Behind the front wing of an indoor care robot, the base is open between its skirt and the housing above; this cover closes it and forms the back wall of the slot through which a laser scanner looks. Taking the scanner's axis on the middle plane and the floor as datum, the skirt's rim begins 81 mm behind the axis at 203 mm height and rises to about 235 mm at the tail, 676 mm behind; it is about 585 mm wide, with a foot bay 300 mm wide open to the rear from 397 mm. The housing's lower edge is 250 mm high, but inside the foot bay its end panel starts at 262 mm and its side linings at 265 mm. Two chassis tabs with M4 nuts face outward 275 mm behind the axis, 235 mm high and about 260 mm to each side, and the 300 covers a year bear only wiping and stray knocks.

One U-shaped cover has to meet a rising rim below and disappear behind a housing above. Thermoformed ABS, 3 mm thick, does this in one piece with a cheap tool, and needs no paint.

A flat ledge follows the skirt's rim. It is roughly 10 to 20 mm wide outside and about 60 mm wide beside the foot bay, where it roofs the tails of the base. The skirt leans out as its rim rises toward the rear ends of these tails. An outline taken at 211 mm height all round would end 2.3 mm inside the skirt's face there and rest on only 0.7 mm of the 3 mm rim, so the ledge could slip off. At the tails the outline is therefore taken at 235 mm, which brings the edge flush with the skirt's face and rests it on the whole rim.

From the ledge a neck rises to 261 mm, so it laps 11 mm behind the housing's edge and no gap shows there. Inside the foot bay it laps nothing: a neck of 258 mm would leave a slit of 4 mm under the end panel, and one of 7 mm under the side linings. At 261 mm the seam under the end panel is 1 mm; the neck can't go higher, as that panel slides in over it from behind. Under the linings 4 mm are still open. Their designer is asked to bring their lower edges down by 3 mm, to 262 mm, from 375 mm behind the scanner's axis rearward; further forward they stand on the frame's floor. That leaves a seam of 1 mm there too. The neck's front wall stands about 85 mm behind the scanner's axis. The neck's walls lean in by about 3.4° so that the cover leaves its tool.

The outline is routed after forming. Two 4.5 mm holes, drilled in a jig, take the M4 screws into the chassis tabs.

The part in CadQuery (millimetres):

```python
"""Ledge. Closes the base: a ledge on the skirt's rim and the recessed neck that forms the back of the scanner's slot.

x runs across from the middle plane, y rearward and z up from the floor; the scanner's axis stands at y = 15.
"""

import math
import cadquery as cq

WALL = 3  # thermoformed ABS, drawn even; it thins to about half where the draw is deepest
SKIRT_ROWS = ((38, 30, 38, 186, 214, 250, 668, 402, 160, 168, 268), (92, 24, 29, 207, 238, 268, 676, 405, 157, 184, 287), (160, 16, 19, 227, 258, 281, 684, 409, 153, 200, 291), (240, 9, 10, 240, 269, 287, 692, 414, 148, 208, 295))
NECK_ROWS = ((190, 98, 101, 0, 254, 276, 676, 404, 207), (275, 103, 106, 0, 249, 271, 671, 399, 212))
LEDGE_LINE = ((-70, 203), (60, 203), (130, 203), (165, 203), (188, 203), (212, 213), (235, 213), (290, 213), (410, 213), (520, 224), (630, 232), (760, 238))
LEDGE_Z = 203
LEDGE_TAIL_Z = 235  # the rim's height at the rear ends of the tails
SKIRT_LIP_Y = 96
NECK_TOP = 261  # 1 under the end panel of the foot bay, which slides in over it
NECK_SPOT = (290, 235)  # y, z
COVER_GAP = 0.3  # between a flat tab and the hollow wall that is screwed to it
X, Z = cq.Vector(1, 0, 0), cq.Vector(0, 0, 1)


def flip(v):
    """The same point or direction on the robot's other side."""
    return cq.Vector(-v.x, v.y, v.z)


def between(rows, at):
    """The row at that place, on curves that pass through the given rows and never overshoot them."""
    steps = [b[0] - a[0] for a, b in zip(rows, rows[1:])]
    rates = [[(v - u) / h for u, v in zip(a, b)] for a, b, h in zip(rows, rows[1:], steps)]
    slopes = [rates[0], *([2 * p * q / (p + q) if p * q > 0 else 0 for p, q in zip(a, b)] for a, b in zip(rates, rates[1:])), rates[-1]]
    k = min(max(sum(r[0] <= at for r in rows) - 1, 0), len(steps) - 1)
    h, t = steps[k], (at - rows[k][0]) / steps[k]
    return [(1 + 2 * t) * (1 - t) ** 2 * a + t * (1 - t) ** 2 * h * p + t * t * (3 - 2 * t) * b + t * t * (t - 1) * h * q for a, b, p, q in zip(rows[k], rows[k + 1], slopes[k], slopes[k + 1])]


def fair(poles):
    """A cubic curve from the first pole to the last."""
    spans = len(poles) - 3
    points = [poles[0]]
    for k in range(1, spans):
        a, b, c = poles[k:k + 3]
        low, high = max(k - 2, 0), min(k + 2, spans)
        p = a + (b - a) * ((k - low) / (k + 1 - low))
        q = b + (c - b) * (1 / (high - k + 1))
        points.append((p + q) * 0.5)
    points.append(poles[-1])
    tangents = [(poles[1] - poles[0]) * 3, (poles[-1] - poles[-2]) * 3]
    return cq.Edge.makeSpline(points, tangents=tangents, parameters=[float(k) for k in range(spans + 1)], scale=False)


def mitre(before, here, after, up):
    """How a polygon's corner moves when its sides move 1 to the left."""
    a, b = (here - before).normalized(), (after - here).normalized()
    return up.cross(a + b) * (1 / (1 + a.dot(b)))


def outline(plan, rows, z, inset=0):
    """The edges of a housing's outline at that height, inset square to its leaning wall."""
    here, above, under = ([cq.Vector(x, y, height) for x, y in plan(*between(rows, height)[1:])] for height in (z, z + 2, z - 2))
    ring, poles = [flip(here[1]), *here, flip(here[-2])], []
    for k, p in enumerate(here):
        inward = mitre(*ring[k:k + 3], Z)
        poles.append(p + inward * (inset * math.hypot(1, (above[k] - under[k]).dot(inward.normalized()) / 4)))
    ring = [flip(poles[1]), *poles, flip(poles[-2])]
    patches = [ring[k:k + 7] for k in range(0, len(ring) - 3, 4)]
    left = [
        fair([
            (p[0] + p[1] * 4 + p[2]) * (1 / 6),
            (p[1] * 2 + p[2]) * (1 / 3),
            *p[2:-2],
            (p[-2] * 2 + p[-3]) * (1 / 3),
            (p[-1] + p[-2] * 4 + p[-3]) * (1 / 6),
        ])
        for p in patches
    ]
    return left + [edge.mirror("YZ") for edge in left]


def plan_face(edges):
    """The whole section within an outline."""
    return cq.Face.makeFromWires(cq.Wire.assembleEdges(edges))


def hull(plan, rows, inset=0):
    """The solid through a housing's lowest and highest rows."""
    low, high = (outline(plan, rows, row[0], inset) for row in (rows[0], rows[-1]))
    walls = [cq.Face.makeRuledSurface(a, b) for a, b in zip(low, high)]
    return cq.Solid.makeSolid(cq.Shell.makeShell([*walls, plan_face(low), plan_face(high)]))


def side_curve(line, lift=0, x=0):
    """An edge seen from the side, moved up square to itself."""
    p = [cq.Vector(x, y, z) for y, z in line]
    ends = [p[0] * 2 - p[1], *p, p[-1] * 2 - p[-2]]
    return fair([q + mitre(*ends[k:k + 3], X) * lift for k, q in enumerate(p)])


def below(line, lift=0):
    """All that lies under an edge seen from the side."""
    curve = side_curve(line, lift, -400)
    start, end = curve.startPoint(), curve.endPoint()
    corners = [end, cq.Vector(-400, end.y, 0), cq.Vector(-400, start.y, 0), start]
    sides = [cq.Edge.makeLine(a, b) for a, b in zip(corners, corners[1:])]
    return cq.Solid.extrudeLinear(plan_face([curve, *sides]), X * 800)


def bay_plan(tail, back, half):
    return [(half, tail - 90), (half, back + 110), (half, back + 36), (half - 10, back + 10), (half - 36, back), (80, back), (0, back)]


def skirt_plan(nose, crease, shoulder, waist, hip, tail, back, half, crease_x, fender):
    return [(0, nose), (80, nose), (crease_x - 34, crease - 4), (crease_x - 4, crease), (crease_x + 12, crease + 22), (shoulder + 4, 100), (waist, 180), (hip - 6, 320), (hip, 405), (fender, 460), (fender, 560), (fender - 3, tail - 50),
            (fender - 12, tail - 14), (fender - 42, tail), (half + 40, tail), (half + 10, tail - 12), (half, tail - 42), *bay_plan(tail, back, half)]


def neck_plan(nose, crease, _, waist, hip, tail, back, half):
    return [(0, nose), (90, nose), (175, nose), (waist - 40, crease), (waist - 17, crease + 24), (waist - 3, 180), (hip - 6, 320), (hip, 440), (hip, 560), (hip - 1, tail - 50),
            (hip - 6, tail - 14), (hip - 24, tail), (half + 22, tail), (half + 6, tail - 12), (half, tail - 42), *bay_plan(tail, back, half)]


CLEARANCES = {3: 3.4, 3.5: 4, 3.9: 4.5, 4: 4.5, 5: 5.5, 6: 6.6, 8: 9}


def side_spot(solid, y, z):
    """A point on the left side of a housing, and its normal."""
    inside = cq.Edge.makeLine(cq.Vector(500, y, z), cq.Vector(0, y, z)).intersect(solid)
    at = max((vertex.Center() for vertex in inside.Vertices()), key=lambda p: p.x)
    wall = solid.facesIntersectedByLine((500, y, z), (-1, 0, 0))[0]
    way = wall.normalAt(at)
    return at, way if way.x > 0 else -way


def ledge_plan(*row):
    """The skirt's plan at its rim; the tails' ends are taken higher up, where the skirt reaches further out."""
    low, high = (skirt_plan(*between(SKIRT_ROWS, z)[1:]) for z in (LEDGE_Z + 8, LEDGE_TAIL_Z))
    return [b if b[1] > 580 else a for a, b in zip(low, high)]


neck_hull = hull(neck_plan, NECK_ROWS)
at, way = side_spot(neck_hull, *NECK_SPOT)
screw_hole = cq.Solid.makeCylinder(CLEARANCES[4] / 2, WALL + COVER_GAP + 2, at + way, -way)

ledge = cq.Solid.extrudeLinear(plan_face(outline(ledge_plan, NECK_ROWS, 195)), Z * 60)

result = (
    cq.Workplane(obj=ledge)
    .intersect(below(LEDGE_LINE, WALL))
    .union(neck_hull)
    .cut(hull(neck_plan, NECK_ROWS, WALL))
    .cut(below(LEDGE_LINE))
    .intersect(cq.Workplane().box(800, 800 - SKIRT_LIP_Y, NECK_TOP, centered=False).translate((-400, SKIRT_LIP_Y, 0)))
    .cut(screw_hole)
    .cut(screw_hole.mirror("YZ"))
)
```
